- Job: keep an O-ring in its seat around a valve stem that slides 4 mm.
- Datum: the step where the O-ring's seat begins, on the stem's axis. Beyond it the O-ring (3.7 bore, 1.5 cord) lies in a 6.5 mm bore.
- On the near side an 8.0 mm bore in brass is open for this part. In one of its two places a moving hub comes to 1.8 mm from the datum.
- The stem is 3.95 mm, ground, and guided elsewhere; it must not be touched.
- Water at up to 25 bar comes from the near side and has to reach the O-ring, which it presses away from this part. What remains is the O-ring's friction, a few newtons.
- Water and glycol, -20 to 120 °C.
- Two per valve, 100,000 a year.

With pressure pushing the O-ring the other way, only friction has to be held, so a press fit is enough and no thread or clip is needed. The ring is turned from C360 brass bar, which expands with the brass around it.

It is 8.04 mm outside for the 8.0 mm bore, an interference of 0.04 mm. The leading edge tapers to 7.8 mm over the last 0.3 mm, so it starts straight under a hand press. The 4.2 mm hole leaves 0.125 mm all round the stem: enough to stay off its ground face and to let water through to the O-ring, yet far too narrow for the 1.5 mm cord. A length of 1.6 mm, pressed home to the step, stays 0.2 mm clear of the moving hub.

CAD program (OpenSCAD, mm):

```openscad
// Seal retainer, from its near face: Z points to the O-ring, and the tapered end at Z = 1.6 seats on the step that is the brief's datum.

$fn = 96;

PLAY = 0.1;
PRESS = 0.04;
STEM_D = 4;
SEAL_RETAINER_D = 8;
SEAL_RETAINER_H = 1.6;

eps = 0.01;

SEAL_RETAINER = [
    [SEAL_RETAINER_D - 0.2, SEAL_RETAINER_H],
    [SEAL_RETAINER_D + PRESS, SEAL_RETAINER_H - 0.3],
    [SEAL_RETAINER_D + PRESS, 0]
];

// A solid of revolution about Z, from [diameter, z] points; its ends are flat.
module turn(outline) {
    ends = [[0, outline[len(outline) - 1][1]], [0, outline[0][1]]];
    rotate_extrude()
        polygon(concat([for (p = outline) [p[0] / 2, p[1]]], ends));
}

difference() {
    turn(SEAL_RETAINER);
    translate([0, 0, -eps])
        cylinder(r = STEM_D / 2 + PLAY, h = SEAL_RETAINER_H + 2 * eps);
}
```
